This plate is the foot of a robot's pedestal and ties it to a concrete floor. Positions are from the plate's centre.
- Four square steel tubes, 120 mm wide with 5 mm walls, stand on it at (±232, ±232) and carry everything above. Another plate closes their upper ends.
- The floor takes M20 anchor studs; their places are free, but a socket must reach each nut.
- Load: 8.5 kN of weight, and an overturning moment of up to 21 kN m in any direction.
- Free floor: 1,500 x 1,000 mm.
- Dry hall; people walk past the upper edges.
- 300 a year.

The plate has to spread an overturning moment over anchors, so it reaches well beyond the tubes: 1,300 x 800 mm, 20 mm thick. It is S235, which welds readily to the tubes, and is laser-cut with all its anchor holes.

Eight Ø22 holes take the studs, at (±590, ±340) and (±420, ±290). Tipping over a long edge is the worst case, because the plate is narrowest there. Four studs lie on the lifting side, but the outer two stand some 300 mm from the tubes, and the 20 mm plate bends too easily over that length to load them much. Its pressed edge bends too, so the plate is taken to tip over the tubes' outer sides, 292 mm from the centre. The two nearer studs then pull at a lever of 290 + 292 = 582 mm, and each takes about 21,000 / (2 × 0.582) = 18,000 N, without counting the weight. The studs and their hold in the concrete must be chosen for that. The nearest stud is 128 mm from a tube's side, which leaves room for a socket.

A Ø22 hole under each tube lets it breathe, since welding closes both its ends. The upper edges are chamfered by 0.5 mm, and the corners rounded to 10 mm. Paint follows after welding.

The part in CadQuery (millimetres):

```python
"""Floor plate."""

import cadquery as cq

CLEAR = {20: 22}  # ISO 273, medium
EDGE = 0.5  # chamfer on the upper edges


def four(u, v):
    return [(u, v), (-u, v), (-u, -v), (u, -v)]


FLOOR_PLATE = (1300, 800, 20)
LEG_AT = 232
PLATE_CORNER = 10
ANCHORS = four(590, 340) + four(420, 290)  # for M20 studs in the hall's concrete; these and their nuts belong to the site and are left out
VENTS = four(LEG_AT, LEG_AT)  # let the welded legs breathe

result = (
    cq.Workplane("XY")
    .box(*FLOOR_PLATE, centered=(True, True, False))
    .edges("|Z")
    .fillet(PLATE_CORNER)
    .faces(">Z")
    .workplane(origin=(0, 0, 0))
    .pushPoints(ANCHORS)
    .hole(CLEAR[20])
    .faces(">Z")
    .edges()
    .chamfer(EDGE)
    .faces(">Z")
    .workplane(origin=(0, 0, 0))
    .pushPoints(VENTS)
    .hole(CLEAR[20])
)
```
